A toy's leg hangs on this pin, which is fixed in a small zinc crank and goes round with it. The pin also has to keep the leg from sliding off.

Take the crank's outer face as zero. The crank is 3.15 mm thick; behind it, a frame plate is only 0.15 mm away, so nothing may stick out there. The crank's hole will be made to suit the pin. The leg's bore starts 0.3 mm out and ends at the leg's outer face, 10.1 mm out. It is 3.0 mm wide at the inner end and 3.2 mm at the outer one. Leave the leg about 0.1 mm of play on the outside.

The leg bears at the inner end of its bore with up to 34 N, and the pin turns in it at up to 80 rpm. With two to a toy, we need 400,000 a year.

A headed pin does both jobs in one piece: the shank carries the leg and the head keeps it on. At 400,000 a year it is a natural part for a wire header, in C10C.

The shank is 2.8 mm thick, which leaves 0.2 mm of play in the bore, and 10.2 mm long, so the 5 mm head stands 0.1 mm clear of the leg. The tip steps down to 2 mm. That step is a shoulder which meets the crank's face, so the press stops at the right depth without a gauge. The tip is 2.9 mm long and ends 0.25 mm inside the crank, away from the plate.

The 34 N acts 0.3 mm from the crank, and 34 × 0.3/0.785 mm³ is only 13 MPa in the tip. This depends on the bore's narrow inner end: at the outer end the same force would give about 440 MPa.

The part in build123d (millimetres):

```python
"""Crank pin. Its knurled tip is pressed into the crank up to the shoulder; its head keeps the leg on.

z points outward from the crank. z = 0 is the underside of the head; the crank's outer face, the brief's zero, is at z = -10.2.
"""

from build123d import *

LEG_OUT = 19.9
PIN_D = 2.8
LEG_PLAY = (0.1, 0.3)  # endwise: on the side to which the toy's weight tips the leg, and on the other
END_PLAY = 0.15
CRANK_T = 3.15
PIN_TIP_D = 2
PIN_HEAD = (5, 1)
PLATE_T, PLATE_IN = 0.5, 6
PLATE_OUT = PLATE_IN + PLATE_T
CRANK_IN = PLATE_OUT + END_PLAY
CRANK_OUT = CRANK_IN + CRANK_T
PIN_SEAT = LEG_OUT + LEG_PLAY[0]
CHAMFER = 0.3


def shaft_profile(start, *steps, lead=(CHAMFER, CHAMFER)):
    """Half the outline of a headed shaft. Each step is a diameter and where it ends; both ends have a lead-in."""
    starts = [start, *(end for _, end in steps)]
    points = [(diameter / 2, z) for (diameter, end), begin in zip(steps, starts) for z in (begin, end)]
    (first, _), (last, end), (across, along) = points[0], points[-1], lead
    return [(0, start), (first - across, start), (first, start + along), *points[1:-1], (last, end - along), (last - across, end), (0, end)]


CRANK_PIN = shaft_profile(CRANK_IN + 0.25 - PIN_SEAT, (PIN_TIP_D, CRANK_OUT - PIN_SEAT), (PIN_D, 0), (PIN_HEAD[0], PIN_HEAD[1]))
profile = CRANK_PIN

with BuildPart() as part:
    with BuildSketch(Plane.XZ):
        Polygon(*profile, align=None)
    revolve(axis=Axis.Z)

result = part.part
```
